- Purpose: close the front of a 16 mm air cylinder, guide and seal its rod, and stop the piston. Depths are from the housing's front face, which nothing but the rod may pass.
- Housing: 18 H9 seat down to 3.6 mm, then a cone at 30° to the axis into the 16 H8 barrel. An air hole opens at 9.0 mm.
- Retainer: DIN 472 ring, 18 x 1, lying from 1.5 to 2.5 mm. Squeezed for fitting, its lugs leave a 9.8 mm circle.
- Rod: chromed, 7.95 mm, sliding 10.3 mm at up to 500 mm/s; outside guides take side loads.
- Seals: U-cup 8 x 11 x 2.1 and O-ring 14 x 1.
- Piston: an 11 mm boss lands at 8.6 mm, with 201 N held and harder blows on arrival.
- Air at up to 10 bar, greased, 20,000 a year.

Rod guide, two seal grooves and pilot must share one axis, so they are turned in one chucking from 6061-T6 bar. Hard anodising lets the 8 H7 bore carry the rod without a bush.

The U-cup's groove, 11 mm across and 2.5 mm wide, sits in mid-bore with guide on both sides. A 9.4 mm nose passes through the snap ring and lengthens the front guide; it clears the squeezed lugs by 0.2 mm a side and ends 0.7 mm under the housing's face. The O-ring's groove is 14.4 mm in diameter, so the cord is squeezed from 1 to 0.8 mm.

The 15.92 mm pilot centres the cover in the barrel and ends at 8.6 mm, short of the air hole. The flange's cone stops 0.35 mm before the housing's cone. Pushed back by that much, the cover gives the ring room to drop into its groove.

The model, in build123d:

```python
"""Rod cover. The nose's face is at z = 0. Its bore guides the rod on both sides of the seal."""

import math
from build123d import *

BORE = 16
TAN30 = math.tan(math.radians(30))
SEAT = 18
SEAT_DEPTH = 3.6  # ends in a 30 degree cone that stops the cover and leads the seals in
RING_AT = 1.5
RING_THICKNESS = 1
ROD = 8
NOSE_AT = 0.7
NOSE = 9.4  # the room that DIN 472 asks for; closed into the seat, the ring's lugs leave 9.8
NOSE_R = 0.3
COVER_FACE_AT = RING_AT + RING_THICKNESS
COVER_END_AT = 8.6
COVER_LENGTH = COVER_END_AT - NOSE_AT
COVER_FLANGE = SEAT - 0.1  # h9 in H9, 0.06 to 0.15 of play when coated
COVER_PILOT = BORE - 0.08  # h7 in the H8 barrel, 0.04 to 0.085 of play when coated
COVER_END_PLAY = 0.35  # pushed back to the cone, it leaves the snap ring room to drop in; air holds it forward
COVER_CONE_AT = SEAT_DEPTH + (SEAT - COVER_FLANGE) / 2 / TAN30 - COVER_END_PLAY
COVER_PILOT_AT = COVER_CONE_AT + (COVER_FLANGE - COVER_PILOT) / 2 / TAN30
COVER_LEAD = 0.3
BREAK = 0.15  # small chamfers on turned edges
O_RING_CORD = 1
O_RING_AT = 5.8  # front wall of its groove
O_RING_GROOVE = BORE - 2 * 0.8 * O_RING_CORD  # squeezes the cord by a fifth
O_RING_GROOVE_WIDTH = 1.4
ROD_SEAL_AT = 3.5  # front wall of its groove
ROD_SEAL_GROOVE = 11
ROD_SEAL_GROOVE_WIDTH = 2.5
FROM_CORNER = (Align.MIN, Align.MAX)

face, cone, pilot = NOSE_AT - COVER_FACE_AT, NOSE_AT - COVER_CONE_AT, NOSE_AT - COVER_PILOT_AT
with BuildPart() as cover:
    with BuildSketch(Plane.XZ) as section:
        Polygon((ROD / 2 + BREAK, 0), (NOSE / 2 - BREAK, 0), (NOSE / 2, -BREAK), (NOSE / 2, face),
                (COVER_FLANGE / 2 - BREAK, face), (COVER_FLANGE / 2, face - BREAK), (COVER_FLANGE / 2, cone), (COVER_PILOT / 2, pilot),
                (COVER_PILOT / 2, COVER_LEAD - COVER_LENGTH), (COVER_PILOT / 2 - COVER_LEAD, -COVER_LENGTH),
                (ROD / 2 + COVER_LEAD, -COVER_LENGTH), (ROD / 2, COVER_LEAD - COVER_LENGTH), (ROD / 2, -BREAK), align=None)
        fillet(section.vertices().sort_by_distance((NOSE / 2, face, 0))[0], NOSE_R)
        with Locations((O_RING_GROOVE / 2, NOSE_AT - O_RING_AT)):
            Rectangle(BORE / 2, O_RING_GROOVE_WIDTH, align=FROM_CORNER, mode=Mode.SUBTRACT)
        with Locations((0, NOSE_AT - ROD_SEAL_AT)):
            Rectangle(ROD_SEAL_GROOVE / 2, ROD_SEAL_GROOVE_WIDTH, align=FROM_CORNER, mode=Mode.SUBTRACT)
    revolve(axis=Axis.Z)

result = cover.part
```
